A camera stand in an operating theatre has a white plastic shroud with a dark collar over its top and front. This is the lower front piece of that collar, where staff hook their fingertips to pull the stand along. Heights are measured down from its joint with the upper piece.

- Shroud: a flat formed front, about 136 mm wide over its rounded edges, leaning back by 0.9°.
- Upper piece: at the joint it is 100 mm wide and 12 mm thick, with its front edges rounded to 9 mm. The two must look like one.
- Finger scoop in the shroud: 88 mm wide, 6 mm deep, from 125 to 181 mm down.
- Fingertip pull: 50 N.
- Wiped daily with disinfectant, so no screw heads in front.
- 100 a year.

The part is a thick plate that has to continue its neighbour's section, so it is 100 mm wide and nearly 12 mm thick, with the same 9 mm edges. One a day or less doesn't justify a mould. It is printed in PETG, standing on its flat joint face, and painted.

It ends 145 mm below the joint, which leaves 20 mm of it hanging over the scoop as a ledge for the fingers. Behind that ledge the back is relieved by a further 1.3 mm over its full width, as a narrower relief would end in a pointed lip at each corner. With the scoop's 6 mm and the glue gap that makes only 7.5 mm of room, and a fingertip is 10 to 15 mm thick, so over the brief's scoop the pull can't be gripped. The shroud's designer is therefore asked to deepen the scoop to 15 mm, for 16.5 mm of room. As its sides slope at 40°, its upper edge must also rise by 12 mm, to 113 mm down, which makes the ledge 32 mm high and gives its lowest 14 mm the full room. The scoop's floor is then 52 mm wide, for two or three fingers.

The lower corners are rounded to 14 mm. A square lower edge would be sharp just where the fingers pull, so it is rounded to 2 mm at the back and 6 mm in front, round these corners too. In front it runs into the 9 mm edges of the sides with only a slight crease, so that nothing sharp meets a hand or a cloth.

The back follows the shroud's lean with a gap of 0.16 mm for glue. About 100 × 120 mm of bond, or 100 × 113 mm above the taller scoop, carries 50 N with ease, and no screw shows.

The model, in FreeCAD:

```python
"""Collar apron, drawn in its place on the stand: z is the height above the floor, the joint lies at z = 640, and the front faces -y."""

import math
import FreeCAD as App
import Part
from FreeCAD import Vector

TRIM_PLAY = 0.08
STAND_DECK = 146
SHROUD_FRONT = -88
COLLAR_HALF, COLLAR_T, COLLAR_LOW, COLLAR_JOINT = 50, 12, 495, 640  # two pieces
COLLAR_CORNER = 14  # radius of the apron's corners
LEDGE_T, LEDGE_FRONT, LEDGE_BACK = 10.5, 6, 2  # the apron's free lower end: its thickness, and the radii of its lower edge
SHROUD_LEAN = math.radians(0.9)


def front_y(z, out):
    """Where the shroud's leaning front, moved out by a distance, lies at height z."""
    return SHROUD_FRONT + (z - STAND_DECK) * math.tan(SHROUD_LEAN) - out / math.cos(SHROUD_LEAN)


def side_profile(points, half):
    """A body of width 2 * half with the side view (y, z)."""
    corners = [Vector(-half, y, z) for y, z in points]
    face = Part.Face(Part.makePolygon(corners + corners[:1]))
    return face.extrude(Vector(2 * half, 0, 0))


def finger_room():
    """The room over the scoop, with all that the ledge loses at its corners and edges. The core that is left standing is 0.05 larger than the ledge, so that no faces coincide."""
    back = SHROUD_FRONT + 4
    front = back - LEDGE_T
    half = COLLAR_HALF + 0.05
    core = Part.makeBox(2 * half, LEDGE_T, COLLAR_JOINT - COLLAR_LOW, Vector(-half, front, COLLAR_LOW - 0.05))
    core = core.makeFillet(COLLAR_CORNER, [e for e in core.Edges if abs(e.CenterOfMass.y - (front + back) / 2) < 0.01])
    core = core.makeFillet(LEDGE_FRONT, [e for e in core.Edges if abs(e.CenterOfMass.y - front) < 0.01])
    core = core.makeFillet(LEDGE_BACK, [e for e in core.Edges if abs(e.CenterOfMass.y - back) < 0.01])
    points = [(-12, -1), (6, -1), (6, 40), (-1.8, 14), (-12, 14)]
    room = side_profile([(back + y, COLLAR_LOW + z) for y, z in points], COLLAR_HALF + 1)
    return room.cut(core)


apron = side_profile(
    [
        (front_y(COLLAR_LOW, COLLAR_T), COLLAR_LOW),
        (front_y(COLLAR_LOW, 2 * TRIM_PLAY), COLLAR_LOW),
        (front_y(COLLAR_JOINT, 2 * TRIM_PLAY), COLLAR_JOINT),
        (front_y(COLLAR_JOINT, COLLAR_T), COLLAR_JOINT),
    ],
    COLLAR_HALF,
)
middle = (COLLAR_LOW + COLLAR_JOINT) / 2
apron = apron.makeFillet(
    9,
    [
        e
        for e in apron.Edges
        if abs(abs(e.CenterOfMass.x) - COLLAR_HALF) < 0.01
        and abs(e.CenterOfMass.z - middle) < 0.01
        and abs(e.CenterOfMass.y - front_y(middle, COLLAR_T)) < 0.01
    ],
)

result = apron.cut(finger_room())
Part.show(result)
```
